- A 35 L spray tank rests by its shoulders on two of these, one on each side. Each passes the weight to two load cells.
- Datum: midway between the two cells, at the level of the tank's shoulder.
- Cells: 170 mm apart in line, with 16 mm top faces 3 mm below the shoulder and an M4 thread in each centre.
- The tank's side wall is 14 mm inboard of the cells' line.
- A key 118 mm long, centred between the cells, hangs from the shoulder and reaches 5 mm outboard of their line. It must pass without touching, or the weighing is false.
- Load: 215 N on each, spread along the shoulder.
- The top must be smooth for a plastic tank that is lifted out daily.
- Wet with pesticide. 1,000 a year.

The 3 mm between cell and shoulder calls for a flat plate. 5052-H32 sheet of 3.04 mm, laser-cut, tumbled and anodised, resists the spray and needs no tool.

The plate is 234 mm long and 33 wide, from 9 mm inboard of the cells to 24 outboard, so it supports the shoulder close to the tank's wall. A notch 126 mm long, cut from the inner edge, leaves 4 mm round the key.

That leaves a web of 15 mm in the middle. With 215 N spread evenly, the bending moment there is about 2.85 N m. Over 15 x 3.04² / 6 = 23 mm³ this gives some 123 MPa, below the sheet's yield.

Two M4 screws go down into the cells. Their heads are countersunk, so the tank slides on and off without catching. The plate is symmetrical end to end, and the same part turned round fits the other side.

The part in build123d (millimetres):

```python
"""Tank saddle. Its origin lies on its top, between the cells; the tank's key passes clear through its notch."""

from build123d import *

PLATE_T = 3.04
CELL_X = 160
CELL_Y = (-120, 50)
SADDLE_X, SADDLE_LENGTH, SADDLE_PLAY = (151, 184), 234, 4  # a saddle on each side's two cells takes the tank's shoulder close beside its wall
KEY_X = 165
KEY_Y = (-94, 24)


def outline(points, radius=0.0):
    """A polygon; a corner's third number is its own radius."""
    if sum(a[0] * b[1] - a[1] * b[0] for a, b in zip(points, points[1:] + points[:1])) < 0:
        points = points[::-1]
    with BuildSketch() as shape:
        Polygon(*[p[:2] for p in points], align=None)
        for p in points:
            if r := p[2] if len(p) > 2 else radius:
                fillet(shape.vertices().sort_by_distance((*p[:2], 0))[0], r)
    return shape.face()


SADDLE_SCREWS = [(0, y - sum(CELL_Y) / 2) for y in CELL_Y]

inner, outer, notch = (x - CELL_X for x in (*SADDLE_X, KEY_X + SADDLE_PLAY))
key = (KEY_Y[1] - KEY_Y[0]) / 2 + SADDLE_PLAY
half = [(notch, key), (inner, key), (inner, SADDLE_LENGTH / 2), (outer, SADDLE_LENGTH / 2, 16)]
with BuildPart() as saddle:
    extrude(outline(half + [(x, -y, *r) for x, y, *r in reversed(half)], 4), -PLATE_T)
    with Locations(*SADDLE_SCREWS):
        CounterSinkHole(4.5 / 2, 9 / 2, counter_sink_angle=90)

result = saddle.part
```
